Four round cups, 50.5 mm across, 12 thick and 60 g each, wait on edge and roll one by one into an analyser. Design the rail under them. It fills a 13 mm lane between a steel liner and a 6 mm aluminium plate, which carries it and can be drilled to suit. Datum: the point where the first cup stands; x downhill and horizontal, z up. The rail slopes by 10°. The gate turns about x 40, z −15; its finger reaches 28.6 mm, is 4 mm thick, and runs 0.7 mm from the plate. Its tail reaches 12.5 mm, and stops at a 3 mm pin in the plate at x 32, z −20. A 20 mm drive wheel turns at x 56, z −21. Cups drop into a carousel beyond x 66. A latch hangs into the lane there, down to x 63, z 41. Cups that leave roll back under the rail, and reach up to z −36 at x 45. Two switches, 12.8 × 6.5 × 5.8 mm, must feel the first and fourth cups; their levers reach 9.4 mm, and their wires leave through the plate at x 33, z −30. A sheet guide is held on the rail's liner side by two M3 screws, at x −127, z 15 and x −115, z 13. The rail's lower end needs height adjustment. Flour gets everywhere. 120 a year.

The rail is milled from 15 mm acetal plate to the lane's 13 mm. Cups roll quietly on it, and it needs no grease to hold flour.

Over its last 9 mm the slope steepens from 10° to 17°, which leaves the cups 52 mm between the rail's end and the latch.

The gate needs a pocket 5.4 mm deep on the plate's side, with 0.7 mm of air on both faces of the finger. The rail there is still 7.6 mm wide, which supports a cup past its middle. A 23 mm round cut clears the wheel.

The switches lie in 8 mm deep pockets, 9.4 mm uphill of the first cup's contact and 9.4 mm downhill of the fourth's, so each lever's tip is under its cup. The rail there is only 5 mm wide, 1 mm short of a cup's middle, so a cup leans on the plate; the lane's 1 mm of play keeps the lean to about 1° at the first cup, but lets the fourth lean about 3°, as the plate there stands only 19 mm above the rail. A groove 2.2 mm wide takes the wires.

Two M4 screws enter from the liner's side with sunk heads. Two threads in the lower end take screws through slots in the plate, for the adjustment. The slots allow 1.25 mm either way. The M4 screws have 0.25 mm of play in their round holes, and sit far enough uphill to let the rail's end move 0.7 mm up, until the pocket meets the gate's tail, and 1.2 mm down. There is no third screw between them and the slots: an M3 at x −23 would leave the end only 0.4 mm up or down.

CAD program (CadQuery, mm):

```python
"""Infeed track.

x and y are the brief's x and z, but the first cup stands at RAIL_ZERO, (108.6, 205.1). z runs from the liner's side, 0, to the plate's, 13.
"""

from math import atan2, cos, degrees, dist, radians, sin, tan
import cadquery as cq


def polar(radius, angle, centre=(0, 0)):
    return centre[0] + radius * cos(radians(angle)), centre[1] + radius * sin(radians(angle))


CLEARANCE = {1.6: 1.8, 2: 2.4, 3: 3.4, 4: 4.5, 5: 5.5, 6: 6.6}  # ISO 273, medium
COUNTERBORE = {2: 4.3, 3: 6.5, 4: 8, 6: 11}  # DIN 974
LINER_T = 2
LANE = 13
PLATE_IN = LINER_T + LANE
CUP_D = 50.5
FIRST_CUP, QUEUE = (113, 230), 4
SLOPE = 10
RAIL_ZERO = polar(CUP_D / 2, 270 - SLOPE, FIRST_CUP)
RAIL_DEPTH = 15.3


def rail(along, above=0):
    """A place beside the infeed rail, from where the first cup stands on it, downhill and upward."""
    return polar(above, 90 - SLOPE, polar(along, -SLOPE, RAIL_ZERO))


def under_rail(x, below=0):
    return x, RAIL_ZERO[1] - (x - RAIL_ZERO[0]) * tan(radians(SLOPE)) - below / cos(radians(SLOPE))


UPPER_TIP = -64.5
FORK_X = 15.5
TIP_R = 5
INFEED_M4 = [under_rail(-54, 8), under_rail(17, 8)]  # a third screw, further down, would block the lower end's adjustment
TRACK_SINK = {3: 6.5, 4: 6}  # depth of the counterbores
TAIL_SLOTS = [(107.5, 194.5), (128, 181)]
WIRE_HOLE = (141.5, 175)
CAROUSEL_AT = (242, 184)
STATION_R = 42
SCAN_ANGLE = 180
SCAN_AT = polar(STATION_R, SCAN_ANGLE, CAROUSEL_AT)
GATE_AT = (149, 190)
GATE_ANGLE = degrees(atan2(FIRST_CUP[1] - GATE_AT[1], FIRST_CUP[0] - GATE_AT[0]))
GATE_REACH = dist(FIRST_CUP, GATE_AT) - CUP_D / 2
GATE_W = 10.3
GATE_T = 4
GATE_ARM = 6
GATE_TAIL = 9.5
GATE_STOP_ANGLE = 80
GATE_STOP = polar(GATE_TAIL, GATE_ANGLE + GATE_STOP_ANGLE, GATE_AT)
TYRE_BORE = 16
TYRE_CORD = 2
TYRE_SQUEEZE = 0.2
SPINNER_AT = polar(CUP_D / 2 + TYRE_BORE / 2 + TYRE_CORD - TYRE_SQUEEZE, SCAN_ANGLE, SCAN_AT)
INFEED_TIP, TAIL_X, TAIL_Z, TAIL_CORNER = 159, 100, 171.5, 154
INFEED_KNEE, INFEED_DROP = 150, 17  # the rail's end falls away, to leave 52 under the latch
GATE_POCKET = 2 * (PLATE_IN - GATE_W) - GATE_T  # as much room under the gate as over it
LEVER_REACH = 9.4  # from a switch's middle to its lever's tip, which lies under a cup
SWITCHES = [(-LEVER_REACH, False), (LEVER_REACH - (QUEUE - 1) * CUP_D, True)]  # along the rail, and whether the lever points uphill
SWITCH_DROP = 6
SWITCH_SINK = 8
SWITCH_POCKET = (15.2, 13.7)
SWITCH_SCREWS = (-3.25, 3.25)
WIRE_GROOVE, WIRE_GROOVE_DEPTH, WIRE_GROOVE_DROP = 2.2, 2.5, 12.6
GUIDE_AT = -132.5
GUIDE_SCREWS = [(5, -7), (17, -7)]


def outline(*corners, bottom=0, height=LANE):
    """A prism through corners (x, y), or (x, y, radius) where they are rounded."""
    body = (cq.Workplane("XY", origin=(0, 0, bottom))
            .polyline([corner[:2] for corner in corners]).close().extrude(height))
    for x, y, radius in [corner for corner in corners if len(corner) == 3]:
        body = body.edges(cq.selectors.NearestToPointSelector((x, y, bottom + height / 2))).fillet(radius)
    return body


def wire_groove():
    """The switches' wires run in the track's outer side, from the upper switch to the hole in the plate."""
    return [rail(SWITCHES[1][0], -WIRE_GROOVE_DROP), rail(SWITCHES[0][0], -WIRE_GROOVE_DROP),
            (TAIL_X + 19, WIRE_HOLE[1]), WIRE_HOLE]


liner_side = cq.Workplane("XY")
plate_side = cq.Workplane("XY", origin=(0, 0, LANE))

tip = under_rail(INFEED_KNEE)[1] - (INFEED_TIP + 4 - INFEED_KNEE) * tan(radians(INFEED_DROP))
track = outline(
    (*under_rail(UPPER_TIP + 0.5, RAIL_DEPTH), TIP_R), (*under_rail(FORK_X + 5, RAIL_DEPTH), 6),
    (*under_rail(FORK_X + 12, RAIL_DEPTH + 5), 6), (*under_rail(TAIL_X - 8, RAIL_DEPTH + 5), 10), (TAIL_X + 14, TAIL_Z, 6),
    (TAIL_CORNER, TAIL_Z, 2), (TAIL_CORNER, SPINNER_AT[1]), (INFEED_TIP + 4, SPINNER_AT[1]),
    (INFEED_TIP + 4, tip), under_rail(INFEED_KNEE), (*under_rail(UPPER_TIP + 0.5), 2))

# room for the spinner's wheel
track = track.copyWorkplane(plate_side).pushPoints([SPINNER_AT]).hole(TYRE_BORE + 2 * TYRE_CORD + 3, LANE)
track = track.cut(cq.Workplane("XY", origin=(INFEED_TIP, SPINNER_AT[1], 0)).box(10, 30, LANE, centered=False))

left, low = GATE_AT[0] - GATE_REACH - 1.5, GATE_AT[1] - GATE_TAIL - GATE_ARM / 2 - 0.7
track = track.cut(outline(
    (left, GATE_AT[1] - 5, 3.5), (GATE_STOP[0] - 6, GATE_AT[1] - 5, 3), (GATE_STOP[0] + 1, low, 4), (INFEED_TIP + 5, low),
    (INFEED_TIP + 5, FIRST_CUP[1]), (left, FIRST_CUP[1]), bottom=LANE - GATE_POCKET, height=GATE_POCKET))

for along, _ in SWITCHES:
    for length, width in [(SWITCH_POCKET[0], 2 * SWITCH_POCKET[1]), (2 * LEVER_REACH + 4, 5)]:
        pocket = (cq.Workplane("XY").box(length, width, SWITCH_SINK, centered=(True, True, False))
                  .edges("|Z").fillet(2.1)
                  .rotate((0, 0, 0), (0, 0, 1), -SLOPE)
                  .translate((*rail(along), LANE - SWITCH_SINK)))
        track = track.cut(pocket)

for start, end in zip(wire_groove(), wire_groove()[1:]):
    middle = ((start[0] + end[0]) / 2, (start[1] + end[1]) / 2)
    angle = degrees(atan2(end[1] - start[1], end[0] - start[0]))
    track = (track.copyWorkplane(plate_side).pushPoints([middle])
             .slot2D(dist(start, end) + WIRE_GROOVE, WIRE_GROOVE, angle).cutBlind(-WIRE_GROOVE_DEPTH))

track = track.copyWorkplane(liner_side).pushPoints(INFEED_M4).circle(CLEARANCE[4] / 2).cutBlind(LANE)
track = track.copyWorkplane(liner_side).pushPoints(INFEED_M4).circle(COUNTERBORE[4] / 2).cutBlind(TRACK_SINK[4])
track = (track.copyWorkplane(plate_side)
         .pushPoints(TAIL_SLOTS + [rail(GUIDE_AT + along, above) for along, above in GUIDE_SCREWS])
         .hole(3, LANE))
track = (track.copyWorkplane(plate_side)
         .pushPoints([rail(along + ds, -SWITCH_DROP) for along, _ in SWITCHES for ds in SWITCH_SCREWS])
         .hole(1.6, LANE))

result = track
```
